A round dummy vent for the hood of a model desert racer. It is there for its looks: the hood's skin is closed beneath it.

- It lies in a round recess with a flat floor, 35.4 mm across and 1.5 mm deep.
- The skin is 1 mm polycarbonate. It has three 3.3 mm holes on a radius of 15 mm, 120 degrees apart.
- From above it should look like mesh, held by three rivets. It may stand 1 mm above the hood.
- Nothing may reach through to the skin's underside.
- It must survive rolls, washing and sunshine.
- It goes on by hand, and the worker shouldn't have to look for the right side.
- 5,000 a year.

I mould it in black ABS, which needs no paint and glues well to the hood. The plate is 35 mm across and 1.5 mm thick, so it fills its recess and lies flush.

Three studs, 3.2 mm thick, stand 0.8 mm out of each face. Below, they locate the plate in the skin's holes without coming through its 1 mm. Above, they look like rivet heads. As both faces are alike, either may go up.

The mesh has hexagonal openings, 2.8 mm across flats, with 1 mm webs between them all round, so the plastic fills evenly. A 2 mm rim stays solid, and openings centred within 3.6 mm of a stud's middle are left out, so each stud stands on full material. All openings go straight through, and a plain two-part mould makes the part.

The model, in FreeCAD:

```python
"""Cowl grille."""

"""A mesh plate with both faces alike: the studs behind it sit in the panel's holes."""

from math import cos, dist, hypot, radians, sin, sqrt
import FreeCAD as App
import Part
from FreeCAD import Vector


def polar(r, angle):
    return r * cos(radians(angle)), r * sin(radians(angle))


COWL_GRILLE_R = 17.5
GRILLE_T = 1.5
STUD_D = 3.2
COWL_STUDS = [polar(15, 60 + 120 * k) for k in range(3)]

field_r = COWL_GRILLE_R - 2
flats, across, up = 2.8, 3.3, 3.8

spots = []
for i in range(round(-COWL_GRILLE_R / across), round(COWL_GRILLE_R / across) + 1):
    for j in range(round(-COWL_GRILLE_R / up), round(COWL_GRILLE_R / up) + 1):
        spot = (i * across, (j + i % 2 / 2) * up)
        if hypot(*spot) < field_r and all(dist(spot, stud) > 3.6 for stud in COWL_STUDS):
            spots.append(spot)

base = Vector(0, 0, -GRILLE_T / 2)
plate = Part.makeCylinder(COWL_GRILLE_R, GRILLE_T, base)
field = Part.makeCylinder(field_r, GRILLE_T, base)

corners = [Vector(*polar(flats / sqrt(3), 60 * k), -GRILLE_T / 2) for k in range(6)]
hexagon = Part.Face(Part.makePolygon(corners + corners[:1])).extrude(Vector(0, 0, GRILLE_T))
openings = [hexagon.translated(Vector(*spot, 0)).common(field) for spot in spots]

studs = [
    Part.makeCylinder(STUD_D / 2, GRILLE_T + 2 * 0.8, Vector(x, y, -GRILLE_T / 2 - 0.8))
    for x, y in COWL_STUDS
]

result = plate.cut(openings).fuse(studs)
Part.show(result)
```
